Water leaves a cooling door's coil through this fitting, at 83 l/min and up to 6 bar. From above it receives a vertical copper pipe, 28 mm outside with a 1.2 mm wall. From below comes a hose with a G1 swivel nut and a 60° cone to BS 5200, for which the thread is 33.25 mm across, the seat 28.7 and the bore 22. A fixed steel plate 3 mm thick surrounds the fitting, with its upper face 4 mm below the pipe's end. The plate has a hexagonal opening 42 mm across flats, and must keep the fitting from turning or swaying while the hose is tightened; a second spanner should also find a hold. The joint to the pipe is permanent. 800 a year.

I turn it from 41 mm hexagon bar in CW617N brass, which machines well and brazes to copper. The bar's own flats fit the plate's opening with 0.5 mm on each side. The hexagon is 16 mm long: 6 mm of it shows below the plate and 7 above, for a spanner.

Below the hexagon come a 4 mm relief, 30 mm in diameter, where the threading tool runs out, and then 15 mm of G1 thread with a chamfered start. The hollow 60° seat narrows from 28.7 to the 22 mm bore, where the water moves at 3.6 m/s. Above, a socket 18 mm deep and 28.1 across takes the pipe, with 0.05 mm all round for silver braze. Its neck is turned down to 34 mm, a wall of about 3, so that it heats quickly. The whole fitting is 50 mm long.

CAD program (CadQuery, mm):

```python
"""Union."""

from math import cos, radians, tan
import cadquery as cq

BRAZE_GAP = 0.1
PIPE_D = 28
G1_D = 33.25
G1_L = 15
G1_LEAD = 1.5
G1_RELIEF = 4
G1_SEAT, G1_BORE, G1_CONE = 28.7, 22, 30
UNION_AF, UNION_HEX, UNION_L, UNION_NECK, UNION_SOCKET = 41, 16, 50, 34, 18
COLLAR_D = 30
SEAT_L = (G1_SEAT - G1_BORE) / 2 / tan(radians(G1_CONE))

socket_d, socket_z = PIPE_D + BRAZE_GAP, UNION_L - UNION_SOCKET

hexagon = (
    cq.Workplane("XY", origin=(0, 0, G1_L + G1_RELIEF))
    .polygon(6, UNION_AF / cos(radians(30)))
    .extrude(UNION_HEX)
)
collar = cq.Workplane("XY").circle(COLLAR_D / 2).extrude(UNION_L)
neck = cq.Workplane("XY", origin=(0, 0, socket_z)).circle(UNION_NECK / 2).extrude(UNION_SOCKET)
socket = cq.Workplane("XY", origin=(0, 0, socket_z)).circle(socket_d / 2).extrude(UNION_SOCKET)
bore = cq.Workplane("XY").circle(G1_BORE / 2).extrude(UNION_L)
seat = cq.Workplane(obj=cq.Solid.makeCone(G1_SEAT / 2, G1_BORE / 2, SEAT_L))

union = (
    cq.Workplane("XY")
    .circle(G1_D / 2)
    .extrude(G1_L)
    .faces("<Z")
    .edges()
    .chamfer(G1_LEAD)
    .union(collar)
    .union(hexagon)
    .union(neck)
    .cut(socket)
    .cut(bore)
    .cut(seat)
)

result = union
```
